Requirements for the on/off button of a handheld toy remote, 100,000 a year. Heights are from the outer face of the housing, with minus inward.

- The housing is 2 mm thick. Its hole is 9.5 mm across and flares at the outside.
- A tactile switch stands in line behind it. Its plunger is 3.5 mm across, with its tip at −9.7 mm; the switch body begins at −15.7 mm.
- The plunger moves 0.25 mm at 1.6 N.
- A thumb must find the button by touch and press it anywhere on its face.
- The button is fitted to the switch before the board goes into the housing from behind.
- It must not come out through the hole or rattle.

The switch is almost 10 mm below the face, so the button is a cap with a long central tube. It is an ABS moulding, hollow under the face so that the walls stay thin.

The tube presses onto the plunger. Its bore is 0.056 mm smaller than the 3.5 mm plunger and grips for 2.2 mm, which stops any rattle. A step above the grip rests on the plunger's tip and sets the height.

The cap is 9 mm across, with 0.25 mm of play all round, so an off-centre press does not jam it. It stands 1.1 mm proud, with a rounded edge and a face dished by 0.3 mm for the thumb. A flange 11.4 mm across sits behind the 9.5 mm hole and keeps the button in. It lies 0.4 mm clear of the housing, so the switch alone sets the rest position.

CAD program (FreeCAD, mm):

```python
"""Power button."""

import math

import FreeCAD as App
import Part
from FreeCAD import Vector

FACE = 41.2
REMOTE_WALL = 2
BUTTON_D = 9
BUTTON_PROUD = 1.1
BUTTON_FREE = 0.4
PANEL_BOARD_TOP = 22
TACT_H = 9.5
TACT_PLUNGER = 3.5
face = FACE

r, flange, seat = BUTTON_D / 2, -REMOTE_WALL - BUTTON_FREE, PANEL_BOARD_TOP + TACT_H - face
bore, tube, roof = TACT_PLUNGER / 2 - 0.028, TACT_PLUNGER / 2 + 1.05, BUTTON_PROUD - 1.5

points = [(0, BUTTON_PROUD - 0.3), (0, roof), (bore - 0.5, roof), (bore - 0.4, seat), (bore, seat), (bore, seat - 2.2), (bore + 0.2, seat - 2.5),
          (tube - 0.1, seat - 2.5), (tube, roof - 1), (r - 1.05, roof - 1), (r - 1, flange - 1.2), (r + 1.2, flange - 1.2), (r + 1.2, flange),
          (r, flange), (r, BUTTON_PROUD - 0.7)]
outline = Part.makePolygon([Vector(x, 0, z) for x, z in points])

# rounded rim
rim_mid = Vector(r - 0.7 + 0.7 * math.cos(math.pi / 4), 0, BUTTON_PROUD - 0.7 + 0.7 * math.sin(math.pi / 4))
rim_end = Vector(r - 0.7, 0, BUTTON_PROUD)
rim = Part.Arc(Vector(r, 0, BUTTON_PROUD - 0.7), rim_mid, rim_end).toShape()

# dished top, level at the axis
dish_r = ((r - 0.7) ** 2 + 0.3 ** 2) / (2 * 0.3)
half = math.atan2(0.3, r - 0.7)
dish_mid = Vector(dish_r * math.sin(half), 0, BUTTON_PROUD - 0.3 + dish_r * (1 - math.cos(half)))
dish = Part.Arc(rim_end, dish_mid, Vector(0, 0, BUTTON_PROUD - 0.3)).toShape()

profile = Part.Face(Part.Wire(outline.Edges + [rim, dish]))
button = profile.revolve(Vector(0, 0, 0), Vector(0, 0, 1), 360)

result = button
Part.show(result)
```
